- First gear of a small steering servo; it sits on the motor and turns at up to 21,000 rpm, greased.
- Shaft: plain steel, 0.8 mm, ending 1.8 mm above the motor's face (the datum). A fixed nose 2.2 mm across stands 0.2 mm high round it.
- The shaft comes up through a 2.6 mm hole in a deck that ends 1 mm above the datum.
- Driven wheel: 32 teeth, module 0.15, 20°, shift -0.45, outside diameter 4.97 mm, teeth from 2.4 to 3.2 mm. Its axis is 3.06 mm away as moulded, 3.08 in room air. Ratio 3.56:1.
- Torque: 0.55 mN m at stall, both ways. It must neither slip nor creep off the shaft.
- 200,000 a year.

The shaft ends below the wheel it has to drive, so the teeth must stand above the shaft. That suits nine teeth of module 0.15: their root circle is 1.07 mm across, and a bore through them would leave a wall of 0.14 mm. I keep the teeth solid and put the grip in a hub underneath.

The hub is 2.2 mm across and 1.75 long, and passes the deck's hole with 0.2 mm all round. Its blind bore is 0.78 mm by 1.4 deep. The shaft stops on the bore's floor, which sets the hub 0.2 mm above the motor's nose. I estimate that it slips at five times the stall torque, to be tested. The hub also reaches under the wheel's rim with 0.25 mm between, so the pinion cannot walk off.

A shift of 0.45 works against undercut, and roots 1.4 modules deep clear the wheel's tips when the centres are closest. Moulded acetal gives teeth this fine and runs well greased.

CAD program (CadQuery, mm):

```python
"""Motor pinion, upright on z = 0, the hub's lower end, which sits 0.4 above the motor's face.

The levels from UNDER_DECK (the motor's face) to PINION_Z count from the base of the servo's case, 10.9 below that face."""

from math import acos, cos, hypot, pi, radians, sin, tan
import cadquery as cq

END_PLAY = 0.2  # between the motor's nose and the hub
LEAD_IN = 0.15  # chamfer at the top of the teeth, which stand so far above the wheel
CHAMFER = 0.1  # at the bore's mouth


class Form:
    def __init__(self, angle, addendum, dedenda, backlash):
        self.angle = angle  # pressure angle
        self.addendum = addendum  # of the pinion, in modules; the wheel's is 1
        self.dedenda = dedenda  # of pinion and wheel, in modules
        self.backlash = backlash


class Mesh:
    def __init__(self, module, pinion, wheel, shifts, face, form):
        self.module = module
        self.pinion = pinion
        self.wheel = wheel
        self.shifts = shifts  # of pinion and wheel, in modules
        self.face = face  # width of the wheel
        self.form = form

    @property
    def pinion_tip_r(self):
        return self.module * (self.pinion / 2 + self.form.addendum + self.shifts[0])


FAST = Form(20, 0.9, (1.4, 1.25), 0.03)  # the short addendum keeps a land on the shifted teeth; the pinions' deep roots clear the wheels' tips in a dry case
MESH_1 = Mesh(0.15, 9, 32, (0.45, -0.45), 0.8, FAST)  # motor to gear 1
MESH_2 = Mesh(0.15, 10, 45, (0.5, -0.5), 0.9, FAST)  # gear 1 to gear 2
WHEEL_GAP = 0.25  # between wheels that pass over each other; their float takes 0.16 of it at most
SHAFT_PRESS = 0.02  # interference of pins and shafts in their plastic bores
UNDER_DECK = 10.9
DECK_T = 1
DECK_Z = UNDER_DECK + DECK_T
GEAR_2_Z = DECK_Z + WHEEL_GAP
GEAR_3_Z = GEAR_2_Z + MESH_2.face + WHEEL_GAP
GEAR_1_TOP = GEAR_3_Z + MESH_1.face
MOTOR_NOSE_H = 0.2
MOTOR_SHAFT_D = 0.8
MOTOR_SHAFT_OUT = 1.8
PINION_Z = UNDER_DECK + MOTOR_NOSE_H + END_PLAY
PINION_L = GEAR_1_TOP + LEAD_IN - PINION_Z
PINION_HUB_D = 2.2  # takes the whole press; it lies under gear 1's wheel, which keeps the pinion from walking off
PINION_HUB_L = GEAR_3_Z - WHEEL_GAP - PINION_Z
PINION_GRIP = UNDER_DECK + MOTOR_SHAFT_OUT - PINION_Z  # the shaft's end stops on the bore's floor, below the solid teeth


def polar(radius, angle):
    return radius * cos(angle), radius * sin(angle)


def involute_teeth(plane, mesh, count, shift, addendum, dedendum, first):
    """Spur teeth with full round roots, which run into the flanks without a corner; the middle of one tooth lies at the angle first."""
    module, form = mesh.module, mesh.form
    pressure = radians(form.angle)
    pitch_r = module * count / 2
    base_r = pitch_r * cos(pressure)
    tip_r = pitch_r + module * (addendum + shift)
    root_r = pitch_r - module * (dedendum - shift)
    half_at_base = (pi / 2 + 2 * shift * tan(pressure) - form.backlash / module / 2) / count + tan(pressure) - pressure
    round_r = module / 2
    for _ in range(10):  # the round that touches the root circle and both flanks
        slope = acos(min(1, base_r / (root_r + round_r)))
        round_r = base_r * (pi / count - half_at_base + tan(slope) - slope)
    start_r = hypot(base_r, max(0, base_r * tan(slope) - round_r))
    radii = [start_r + (tip_r - start_r) * (k / 4) ** 1.5 for k in range(5)]
    flank = [(r, half_at_base - tan(acos(base_r / r)) + acos(base_r / r)) for r in radii]
    step = 2 * pi / count
    teeth = plane.moveTo(*polar(start_r, radians(first) - flank[0][1]))
    for k in range(count):
        middle = radians(first) + k * step
        rising = [polar(r, middle - half) for r, half in flank]
        falling = [polar(r, middle + half) for r, half in reversed(flank)]
        teeth = (
            teeth.spline(rising[1:], includeCurrent=True)
            .threePointArc(polar(tip_r, middle), falling[0])
            .spline(falling[1:], includeCurrent=True)
            .threePointArc(polar(root_r, middle + step / 2), polar(start_r, middle + step - flank[0][1]))
        )
    return teeth.close()


def pinion_teeth(plane, mesh, toward):
    """A tooth points at the wheel that it drives."""
    return involute_teeth(plane, mesh, mesh.pinion, mesh.shifts[0], mesh.form.addendum, mesh.form.dedenda[0], toward)


def bore(diameter, mouth, floor, lead_in=LEAD_IN):
    """A round hole on the z axis from its chamfered mouth to its floor."""
    way = 1 if floor > mouth else -1
    return (
        cq.Workplane("XZ")
        .polyline([(0, mouth), (diameter / 2 + lead_in, mouth), (diameter / 2, mouth + way * lead_in), (diameter / 2, floor), (0, floor)])
        .close()
        .revolve(360, (0, 0, 0), (0, 1, 0))
    )


def pinion(mesh, toward, foot, top):
    """Pinion teeth from foot to top, chamfered at the end that slides into mesh."""
    end_r = mesh.pinion_tip_r - LEAD_IN
    teeth = pinion_teeth(cq.Workplane("XY").workplane(offset=foot), mesh, toward).extrude(top - foot)
    return teeth.intersect(cq.Workplane(obj=cq.Solid.makeCone(end_r + top, end_r, top)))


result = (
    cq.Workplane("XY")
    .circle(PINION_HUB_D / 2)
    .extrude(PINION_HUB_L)
    .union(pinion(MESH_1, 180, PINION_HUB_L, PINION_L))
    .cut(bore(MOTOR_SHAFT_D - SHAFT_PRESS, 0, PINION_GRIP, CHAMFER))
)
```
